This piece holds an electric motor to the flat, unbored firewall of a large model aircraft, with four M5 bolts on a 90 mm square. Its front carries the motor's back plate, which is the datum: a flat face of 62 mm diameter with a 38 H8 bore, in which the last 2 mm are free for centring, and four M5 screws on a 48 mm circle, on the same diagonals as the firewall bolts, with nothing standing out towards the firewall. A turning collar of 24 mm diameter reaches 3.5 mm behind the datum and can shift 0.4 mm further. The motor pulls forward with 260 N, twists with 7.2 N m and tilts with up to 20 N m, outdoors, inside a 160 mm cowl; 300 are needed a year.

The collar decides the thickness: it can reach 3.9 mm behind the back plate, so 5 mm of plate keeps it 1.1 mm off the firewall. The 30 mm bore clears it by 3 mm all round.

Only the four diagonals carry load, so I mill a cross from 6061-T6 plate, in two set-ups, and anodise it. The arms are 19 mm wide and end 70 mm from the centre. Curves of 47.5 mm radius widen them towards the middle, where bending is greatest. An arm takes 65 N from thrust and 20 / 0.127 = 157 N from tilting. At the screw circle the lever is 39.6 mm, and with the countersink taken off the width the stress is about 60 MPa.

A pilot of 37.94 mm, 1.5 mm high, centres the cross in the 38 mm bore. The M5 heads sink into 11.4 mm countersinks from the rear. All outer edges have a 0.5 mm chamfer.

The model, in OpenSCAD:

```openscad
// Cross mount. z = 0 is the face on the firewall and z runs toward the motor; the back plate, the datum, seats at z = MOUNT_T.

$fn = 192;
eps = 0.01;

LEAD_IN = 0.5;
CLEARANCE = 5.5;  // M5
COUNTERSINK = 11.4;  // M5
MOUNT_T = 5;
ARMS = 4;
ARM_ANGLE = 45;
ARM_W = 19;
ARM_TIP_R = 70;
WAIST_R = 47.5;
MOUNT_CHAMFER = 0.5;
FIREWALL_SQUARE = 90;  // four M5 bolts
MOUNT_BORE = 30;  // clears the collar
PILOT_H = 1.5;  // centres the cross in the back plate
PILOT_PLAY = 0.06;
MOUNT_SCREW_CIRCLE = 48;
BACK_BORE = 38;

half = ARM_W / 2;
waist_start = WAIST_R + ARM_W / 2;
tip_centre = ARM_TIP_R - ARM_W / 2;

// Disc with both rims chamfered
module arm_tip() {
    cylinder(r = half - MOUNT_CHAMFER, h = MOUNT_T);
    translate([0, 0, MOUNT_CHAMFER])
        cylinder(r = half, h = MOUNT_T - 2 * MOUNT_CHAMFER);
}

module arm_pair() {
    hull()
        for (x = [-tip_centre, tip_centre])
            translate([x, 0, 0]) arm_tip();
}

// Round cutter, flared at both faces to chamfer the waist
module waist_cutter() {
    flare = WAIST_R + MOUNT_CHAMFER + eps;
    rotate_extrude()
        polygon([
            [0, -eps],
            [flare, -eps],
            [WAIST_R, MOUNT_CHAMFER],
            [WAIST_R, MOUNT_T - MOUNT_CHAMFER],
            [flare, MOUNT_T + eps],
            [0, MOUNT_T + eps]
        ]);
}

module waist() {
    difference() {
        rotate([0, 0, ARM_ANGLE])
            translate([-waist_start, -waist_start, 0])
                cube([2 * waist_start, 2 * waist_start, MOUNT_T]);
        for (i = [0 : ARMS - 1])
            rotate([0, 0, i * 360 / ARMS])
                translate([waist_start * sqrt(2), 0, 0])
                    waist_cutter();
    }
}

module pilot() {
    r = (BACK_BORE - PILOT_PLAY) / 2;
    translate([0, 0, MOUNT_T / 2])
        cylinder(r = r, h = MOUNT_T / 2 + PILOT_H - LEAD_IN);
    translate([0, 0, MOUNT_T + PILOT_H - LEAD_IN])
        cylinder(r1 = r, r2 = r - LEAD_IN, h = LEAD_IN);
}

module through_hole(d) {
    translate([0, 0, -1])
        cylinder(d = d, h = MOUNT_T + PILOT_H + 2);
}

// 90 degree countersink, open at z = 0
module countersunk_hole() {
    through_hole(CLEARANCE);
    translate([0, 0, -eps])
        cylinder(
            r1 = COUNTERSINK / 2 + eps,
            r2 = CLEARANCE / 2,
            h = (COUNTERSINK - CLEARANCE) / 2 + eps
        );
}

module mount() {
    difference() {
        union() {
            waist();
            for (i = [0 : ARMS / 2 - 1])
                rotate([0, 0, ARM_ANGLE + i * 360 / ARMS])
                    arm_pair();
            pilot();
        }
        through_hole(MOUNT_BORE);
        for (x = [-1, 1], y = [-1, 1])
            translate([x * FIREWALL_SQUARE / 2, y * FIREWALL_SQUARE / 2, 0])
                through_hole(CLEARANCE);
        for (i = [0 : ARMS - 1])
            rotate([0, 0, ARM_ANGLE + i * 360 / ARMS])
                translate([MOUNT_SCREW_CIRCLE / 2, 0, 0])
                    countersunk_hole();
    }
}

mount();
```
